Users bolt their own fixtures to the table of a handling cell. The table should fill the cabin's floor plan, leaving no gap for an arm, and must move up and down past fixed parts.

Datum: the cabin's centre, x to the right, y to the rear, in mm.
- Bearers below: M6 threads at x ±510, y −460, 0 and 460; also at x 0, y ±300.
- Corner covers occupy everything beyond x ±524 together with y ±531.
- Side rails begin at x ±639.6. Their brackets reach in to x ±633.3 beyond y ±501.5.
- Door glass at y ±643.
- Edge angles are screwed on at the sides: M4 at x ±615, y −460, 0 and 460; outer faces at x ±626, ends at y ±527.
- The plate enters between posts 1,155 mm apart.
- Load: 1,000 N, spread out. The top must be flat, free of screw heads.
- 40 a year.

The outline follows the neighbours. It measures 1,276 × 1,250 mm, leaving 1.6 mm to the side rails and 18 mm to the door glass. Each corner is stepped twice: to x 520 and y 527, which keeps 4 mm from the corner covers, and to x 626 from y 498 outward, which clears the rails' brackets. Laser cutting makes such an outline in one pass; all corners get a 5 mm radius.

Aluminium 6061-T6, 9.53 mm thick, takes users' threads and weighs about 40 kg. Between the cross bearers, 1,000 N at the very middle would sink a strip 600 mm wide and 600 mm long by 1.5 mm; a spread load sinks it less.

Eight countersunk M6 holes hold it down with the top flush. Six M4 threads along the sides take the edge angles.

It is wider than the doorway, so it goes in tilted by 30°, when it needs about 1,110 mm.

CAD program (CadQuery, mm):

```python
"""Table plate. Its corners pass the column covers and the sills' tabs."""

import cadquery as cq

BOTH = (1, -1)
CORNERS = [(-1, -1), (1, -1), (1, 1), (-1, 1)]  # front left, front right, rear right, rear left
CLEAR = {3: 3.4, 4: 4.5, 5: 5.5, 6: 6.6, 8: 9}
FRAME = 641  # outer faces of the tubes
UPRIGHT = 63.5
UP_IN = FRAME - UPRIGHT
SHEET = 1.52
COVER_X = 524
COLUMN_POST = 45
COLUMN_Y = UP_IN - COLUMN_POST - SHEET
TABLE_T = 9.53
TABLE_X = 638
TABLE_Y = 625
BEARER_X = 510
BEARER_Y = 300
TABLE_SCREW_Y = (-460, 0, 460)
UPSTAND_SCREW = 11
UPSTAND_X, UPSTAND_HALF, TAB_NOTCH_Y = TABLE_X - 12, COLUMN_Y - 4, 498  # the upstands pass inside the sills' tabs and reach the column covers

TABLE_SCREWS = [(s * BEARER_X, y) for s in BOTH for y in TABLE_SCREW_Y] + [(0, s * BEARER_Y) for s in BOTH]
TABLE_EDGE_HOLES = [(s * (UPSTAND_X - UPSTAND_SCREW), y) for s in BOTH for y in TABLE_SCREW_Y]

x, y = COVER_X - 4, UPSTAND_HALF
notch = [(TABLE_X, TAB_NOTCH_Y), (UPSTAND_X, TAB_NOTCH_Y), (UPSTAND_X, y), (x, y), (x, TABLE_Y)]
plate = (
    cq.Workplane("XY")
    .polyline([(sx * a, sy * b) for sx, sy in CORNERS for a, b in notch[::sx * sy]])
    .close()
    .extrude(TABLE_T)
    .edges("|Z")
    .fillet(5)
    .faces(">Z")
    .workplane(origin=(0, 0, TABLE_T))
    .pushPoints(TABLE_SCREWS)
    .cskHole(CLEAR[6], 2.24 * 6, 90)
    .faces(">Z")
    .workplane(origin=(0, 0, TABLE_T))
    .pushPoints(TABLE_EDGE_HOLES)
    .hole(4)
)

result = plate
```
